- Link between two drives of a right exoskeleton arm: the first lifts the shoulder, the second carries the arm. 20 a year.
- Datum: first drive's axis and output face; x outward, y rearward, z up.
- First drive: 47 mm pilot, 14 M3 threads and a 3 mm dowel on a 57 mm circle in 22.5° steps; the dowel is the inward place, and the outward one is empty. Cables come through the middle. 100 N m rated, 180 peak.
- A fixed yoke lies 0.5 mm in front of the output face. A 5 mm pin stands out of it, to 4.5 mm behind that face, at x 43.5. Travel ends at 8° down and 22° up.
- Second drive's support: a tongue behind the plate, front face y 20, 25.5 mm high, centred at z −81.25, from x 47 outward. M8 threads at x 58 and 92.
- With the arm held forward the support twists by about 90 N m round x.
- A driver board of 64 × 54 mm, with M3 holes 56 × 46 mm apart, needs a place on the rear.
- Covers screw on in front and behind.

The arm's weight enters at the low outer corner and leaves at the hub, so the link is a broad plate instead of a bar. It is milled from 6061, 18 mm thick, and reaches 111 mm out and 104 mm down.

Round the hub a boss adds 4 mm and meets the output face. It extends to 49 mm radius, to hold the arc groove in which the stop pin runs. Fourteen M3 screws are sunk until 11.5 mm remain under their heads, so short screws do.

The tongue lies in a groove 2 mm deep, which takes the arm's weight off the two M8 screws. Their heads are sunk in the front face, under the cover.

The board lies sunk 3 mm in the rear, over a pocket of 4 mm more. There 11 mm remain: 90 N m over 111 mm of width gives 90,000 / (111 × 11² / 6) = 40 MPa. Four M3 threads hold the covers.

The part in CadQuery (millimetres):

```python
"""Right girdle plate. It is built as the left one, x outward, and mirrored at the end, so that in the result outward is -x.
J1 is the first drive, J2 the second."""

import math
import cadquery as cq

SHOULDER_X, SHOULDER_Z = 228, 1042  # the shoulder's centre
J1_X, J1_Y = 50, 233  # output faces of the girdle drives
J2_Y, J2_Z = 262, 974
ELEVATION = (-8, 22)
GIRDLE_REACH = SHOULDER_X - J1_X
GIRDLE_FRONT, GIRDLE_REAR, GIRDLE_END, GIRDLE_TOP, GIRDLE_LOW = 4, 22, 111, 20, -104  # the plate, from J1's output face
GIRDLE_HUB_R, GIRDLE_BOSS_R = 36, 49  # the boss reaches out to the stop pin
GIRDLE_BOLTS, GIRDLE_SCREWS, GIRDLE_BOARD, GIRDLE_BOARD_SUNK = (58, 92), (76, 105), (75, -12), 3
SHELF_T = 25.5
TONGUE_HALF = 9
TONGUE_END = 131
GIRDLE_AXIS_Y, GIRDLE_AXIS_Z = J2_Y - J1_Y, J2_Z - SHOULDER_Z
PLATE_GAP = 0.5
BOARD_L = 64
BOARD_W = 54
BOARD_HOLES = (56, 46)
STOP_PIN = 5
STOP_REACH = 4.5

# the drive's output
PILOT = 47
OUT_PCD = 57
MOUNT_PCD = 87
PLACES = 16  # on the output's screw circle: one is the dowel, one stays empty
HUB_GRIP = 11.5  # what is left of the hub under its screws' heads

COVER_THREAD = 7.5
DOWEL = 3
TONGUE_Z = GIRDLE_AXIS_Z - PLATE_GAP - SHELF_T / 2


def polar(r, a):
    return r * math.cos(math.radians(a)), r * math.sin(math.radians(a))


def front(y):
    """Seen from the front: points are (x, z), holes go towards +y."""
    return cq.Workplane("XZ", origin=(0, y, 0))


def rear(y):
    """Seen from the rear: points are (z, x), holes go towards -y."""
    return cq.Workplane("ZX", origin=(0, y, 0))


def tap(body, plane, points):
    """An M3 thread, and under it the run-out of its core drill."""
    for d, depth in ((3, COVER_THREAD), (2.5, COVER_THREAD + 2 * 0.5)):
        body = body.copyWorkplane(plane).pushPoints(points).hole(d, depth)
    return body


def pocket(x, z, length, width, y, depth):
    """A block with rounded corners, from y towards the rear."""
    return (
        cq.Workplane("XZ", origin=(x, y, z))
        .rect(length, width)
        .extrude(-depth)
        .edges("|Y")
        .fillet(5.5)
    )


# the plate and its hub
plate = (
    front(0)
    .polyline([(0, GIRDLE_TOP), (-10, -30), (42, GIRDLE_LOW), (GIRDLE_END, GIRDLE_LOW), (GIRDLE_END, GIRDLE_TOP)])
    .close()
    .extrude(-GIRDLE_REAR)
    .edges(cq.selectors.NearestToPointSelector((42, GIRDLE_REAR / 2, GIRDLE_LOW)))
    .fillet(12)
    .edges("|Y and >X")
    .fillet(6)
    .union(front(0).circle(GIRDLE_HUB_R).extrude(-GIRDLE_REAR))
)
plate = (
    plate.edges("|Y")
    .filter(lambda e: abs(math.hypot(e.Center().x, e.Center().z) - GIRDLE_HUB_R) < 0.01)
    .fillet(10)
)

# only the boss reaches the drive's output face
plate = plate.cut(front(0).rect(400, 400).circle(GIRDLE_BOSS_R).extrude(-GIRDLE_FRONT))

# the bore on the drive's pilot, its screws and dowel
plate = (
    plate.copyWorkplane(front(0))
    .hole(PILOT)
    .edges("%CIRCLE")
    .filter(lambda e: abs(e.radius() - PILOT / 2) < 0.01)
    .chamfer(0.5)
)
hub_screws = [polar(OUT_PCD / 2, k * 360 / PLACES) for k in range(PLACES) if k not in (0, PLACES // 2)]
plate = (
    plate.copyWorkplane(rear(GIRDLE_REAR))
    .pushPoints([(z, x) for x, z in hub_screws])
    .cboreHole(3.4, 6, GIRDLE_REAR - HUB_GRIP)
    .copyWorkplane(front(0))
    .pushPoints([(-OUT_PCD / 2, 0)])
    .hole(DOWEL + 0.05)
)

# the way of the stop pin: it meets its ends at these two angles
low, high = -ELEVATION[1], -ELEVATION[0]
inner, outer = MOUNT_PCD / 2 - 0.3, MOUNT_PCD / 2 + 0.3
stop_groove = (
    front(0)
    .moveTo(*polar(inner, low))
    .lineTo(*polar(outer, low))
    .threePointArc(polar(outer, (low + high) / 2), polar(outer, high))
    .lineTo(*polar(inner, high))
    .threePointArc(polar(inner, (low + high) / 2), polar(inner, low))
    .close()
    .offset2D(STOP_PIN / 2 + 0.05)
    .extrude(-(STOP_REACH + 0.5))
)
plate = plate.cut(stop_groove)

# the shelf's tongue lies in this groove
tongue_depth = GIRDLE_REAR - GIRDLE_AXIS_Y + TONGUE_HALF
tongue_l = 2 * (GIRDLE_END - 10 - (GIRDLE_REACH - TONGUE_END - 6))
plate = plate.cut(
    pocket(GIRDLE_END - 10, TONGUE_Z, tongue_l, SHELF_T + 0.1, GIRDLE_REAR - tongue_depth, tongue_depth)
)

# a pocket under the driver board that leaves a land for each of its screws
board_y = GIRDLE_REAR - GIRDLE_BOARD_SUNK
board_x, board_z = GIRDLE_BOARD
plate = (
    plate.cut(pocket(board_x, board_z, BOARD_L + 4, BOARD_W + 4, board_y, GIRDLE_BOARD_SUNK))
    .cut(pocket(board_x, board_z, BOARD_L + 4, BOARD_HOLES[1] - 9, board_y - 4, 4))
    .cut(pocket(board_x, board_z, BOARD_HOLES[0] - 9, BOARD_W + 4, board_y - 4, 4))
)
board_screws = [
    (board_z + j * BOARD_HOLES[1] / 2, board_x + i * BOARD_HOLES[0] / 2) for i in (-1, 1) for j in (-1, 1)
]
plate = tap(plate, rear(board_y), board_screws)

# bolts and screws of the shelf and the covers
plate = (
    plate.copyWorkplane(front(GIRDLE_FRONT))
    .pushPoints([(x, TONGUE_Z) for x in GIRDLE_BOLTS])
    .cboreHole(9, 14, 8.2)
)
plate = tap(plate, front(GIRDLE_FRONT), [(x, TONGUE_Z) for x in GIRDLE_SCREWS])
plate = tap(plate, rear(GIRDLE_REAR), [(-54, x) for x in (36, 88)])

result = plate.mirror("YZ")
```
